- Cross plate of a holder for three wafer-carrier doors, which stand upright in a spinning washer. Each holder has four, at 385 mm pitch: the lower three carry doors, the upper three carry the hook for the door below.
- Datum: the rotor's axis, and the holder's middle.
- Two side plates, inner faces 372 mm apart, reach from 430 to 542 mm from the axis.
- The rotor's wheel lies on the top shelf and its ring under the lowest. Their M6 screws are at ±170 mm, 448 and 524 mm out.
- A plastic door guide, 280 mm long, covers 480 to 552 mm out; its middle 184 mm ends at 541.5 mm, clear of the hook block. Its M6 screws are at ±115 mm, 493 mm out.
- A hook block, 50 mm wide, has its back 542 mm out.
- Each 1.2 kg door pulls outward with 1.2 × 12.57² × 0.53 = 100 N, shared by guide and hook.
- Water and drying air must pass downward, at up to 60 °C.
- 240 a year.

One plate can be floor, hook carrier and top of the holder if it has the holes for all three. That gives a single drawing for 240 pieces a year, and a few holes stay empty in the upper three.

I cut it by laser from 6 mm 316L and tap it. Six millimetres give an M6 screw six turns of thread, so no nuts are needed inside the cage. The steel stands hot water and welds to the side plates.

The plate is 372 × 112 mm and fills the space between the side plates, so its ends are welded over their whole depth. The straight front edge takes the hook block.

A window of 170 × 56 mm with 15 mm corners lies in the middle. Behind the door guide, 26 mm of its depth stays open for water and air. It also takes 170 × 56 × 6 mm³, or nearly 0.5 kg, off a plate of 2 kg that has to be spun. The guide's screws keep 27 mm of steel between hole and window.

The model, in build123d:

```python
"""Door shelf. The origin is in the holder's middle, on the plate's top face, 375 mm out from the rotor's axis; y points outward."""

from functools import cache
from build123d import *

BOTH = (-1, 1)
CUT = Mode.SUBTRACT
SHELF_T = 6
MOUTH_Y = 166
EDGE_Y = MOUTH_Y + 1  # the holders' outer edge
DOOR_HALF = 186
DOOR_BACK = 55
DOOR_BOLTS = [(s * 170, y) for s in BOTH for y in (73, 149)]
DOOR_SHELF_WINDOW, SHELF_WINDOW_R = ([(0, 107)], 170, 56), 15
DOOR_GUIDE_SCREWS = ((-115, 118), (115, 118))


def area(xs, ys, mode=Mode.ADD):
    with Locations((sum(xs) / 2, sum(ys) / 2)):
        Rectangle(abs(xs[1] - xs[0]), abs(ys[1] - ys[0]), mode=mode)


def pierce(points, d):
    with Locations(*points):
        Circle(d / 2, mode=CUT)


def cutout(points, width, height, radius=0):
    with Locations(*points):
        if radius:
            RectangleRounded(width, height, radius, mode=CUT)
        else:
            Rectangle(width, height, mode=CUT)


@cache
def make_door_shelf():
    with BuildPart() as p:
        with BuildSketch():
            area((-DOOR_HALF, DOOR_HALF), (DOOR_BACK, EDGE_Y))
            cutout(*DOOR_SHELF_WINDOW, SHELF_WINDOW_R)
            pierce([*DOOR_BOLTS, *DOOR_GUIDE_SCREWS], 6)
        extrude(amount=-SHELF_T)
    return p.part


result = make_door_shelf()
```
